- Function: turns a wrist joint from a gear at the far end of a robot's forearm, while a second shaft, 17 across, turns inside it.
- Datum: the driven end; the tube is 844 long.
- 0 to 28: spur gear, bore 30, keyed.
- 111 to 118: lip seal for a 32 shaft.
- 119 to 126: ball bearing, bore 35; its outer ring may slide.
- 817 to 844: bevel gear hub, bore 30, keyed. The second bearing sits on this hub.
- The inner shaft runs in a 12 x 21 x 5 ball bearing in each end of the tube.
- 16 N m at peak, 1,540 rpm.
- Grease at both ends; 25 pieces a year.

Strength hardly matters: 16 N m in a 30 x 20 section is about 4 MPa. The diameters come from what has to fit inside and slide over.

A bore of 20 gives the inner shaft 1.5 mm all round and leaves a shoulder behind each 21 mm bearing seat. The keyed ends are 30, so I use the low key form, 3.1 deep, which leaves 1.9 mm under the keyway. Each keyway starts 1 mm behind the bearing seat.

From the driven end the outside steps up from 30 to 32, then 35, then the 36 body. The gear and the bearing slide freely to their own seats, and the bearing stops against a shoulder. The seal's free lip is smaller than 32, and the keyway and the square steps at 28 and 107 could cut it. So it goes on over a thin sleeve, 31.6 inside and 32.2 outside, that reaches to 107 and is then drawn out. Only the short seats are ground.

The material is 42CrMo4 tube, sawn and turned. As supplied it is about 30 HRC, which is too soft for the seal: its lip rubs at 2.6 m/s and needs at least 45 HRC, or it wears a groove and leaks. So I have the 32 track, from 107 to 118, induction-hardened to 55 ± 3 HRC before it is ground. The hard skin is 1 mm deep after grinding, and the other 5 mm of the wall stay tough. At 36 across and about 710 between bearings, its own whirling speed is near 10,000 rpm, far above use.

The model, in CadQuery, gives the hardening of the 32 track in a comment; the seal's fitting sleeve is a tool, and no part of it:

```python
"""Drive tube."""

import cadquery as cq

KEYS = {30: (8, 5, 3.1, 2)}  # DIN 6885-1 (30: the low form, -3), by shaft: width, height, depth in shaft, in hub
KEY_L = {30: 20}
BEARINGS = {"6801": (12, 21, 5), "6807": (35, 47, 7)}  # all sealed on both sides, with C4 clearance for their tight seats
BEARING_FIT = 0.01
FORE_L = 1016
J5_GEAR_WIDTH, J5_GEAR_HUB_L = 12, 16
TUBE_MITRE_HUB_L = 56
TUBE_SEAL = (32, 47, 7)
GEAR_X = {"J5": 143}
COLLAR_X = 250
COLLAR_FLOOR = COLLAR_X + 4
TUBE_BEARING_X = COLLAR_FLOOR + TUBE_SEAL[2] + 1  # behind its seal, in the same H7 bore, where it floats as the forearm grows with the heat
TUBE_D, TUBE_BODY, TUBE_BORE, TUBE_X = 30, 36, 20, (GEAR_X["J5"], FORE_L - 29)
TUBE_L = TUBE_X[1] - TUBE_X[0]
TUBE_BEARING = TUBE_BEARING_X - TUBE_X[0]
# The seal's track, the first end's third step, is induction-hardened to 55 +- 3 HRC, 1 deep after grinding
TUBE_STEPS = ([(TUBE_D + BEARING_FIT, J5_GEAR_HUB_L + J5_GEAR_WIDTH), (TUBE_SEAL[0] - 0.5, TUBE_BEARING - 12), (TUBE_SEAL[0] + BEARING_FIT, TUBE_BEARING - 0.5),
               (BEARINGS["6807"][0] + BEARING_FIT, TUBE_BEARING + BEARINGS["6807"][2])],
              [(TUBE_D + BEARING_FIT, TUBE_MITRE_HUB_L - FORE_L + TUBE_X[1])])
TUBE_KEYS = (16, TUBE_L - 16)


def key_shape(shaft):
    """A round-ended key that lies along z on the +x side of its shaft, its middle at z = 0."""
    width, height, depth, _ = KEYS[shaft]
    return cq.Workplane("YZ").workplane(offset=shaft / 2 - depth).slot2D(KEY_L[shaft], width, 90).extrude(height)


def stepped(body, length, ends):
    """The profile of a shaft that is stepped down toward both ends."""
    sides = []
    for steps in ends:
        sides.append([(0, 0), (steps[0][0] - 1, 0), (steps[0][0], 0.5)])
        for (d, to), (larger, _) in zip(steps, [*steps[1:], (body, 0)]):
            sides[-1] += [(d, to), (larger, to)]
    return [*sides[0], *[(d, length - z) for d, z in reversed(sides[1])]]


def make_drive_tube():
    profile = [(d / 2, z) for d, z in stepped(TUBE_BODY, TUBE_L, TUBE_STEPS)]
    tube = cq.Workplane("XZ").polyline(profile).close().revolve(360, (0, 0), (0, 1))
    tube = tube.cut(cq.Workplane("XY").circle(TUBE_BORE / 2).extrude(TUBE_L))
    for z in TUBE_KEYS:
        tube = tube.cut(key_shape(TUBE_D).translate((0, 0, z)))

    # Bearing seats in both ends
    _, seat_d, seat_depth = BEARINGS["6801"]
    seat = cq.Workplane("XY").circle((seat_d - BEARING_FIT) / 2).extrude(seat_depth)
    return tube.cut(seat).cut(seat.translate((0, 0, TUBE_L - seat_depth)))


result = make_drive_tube()
```
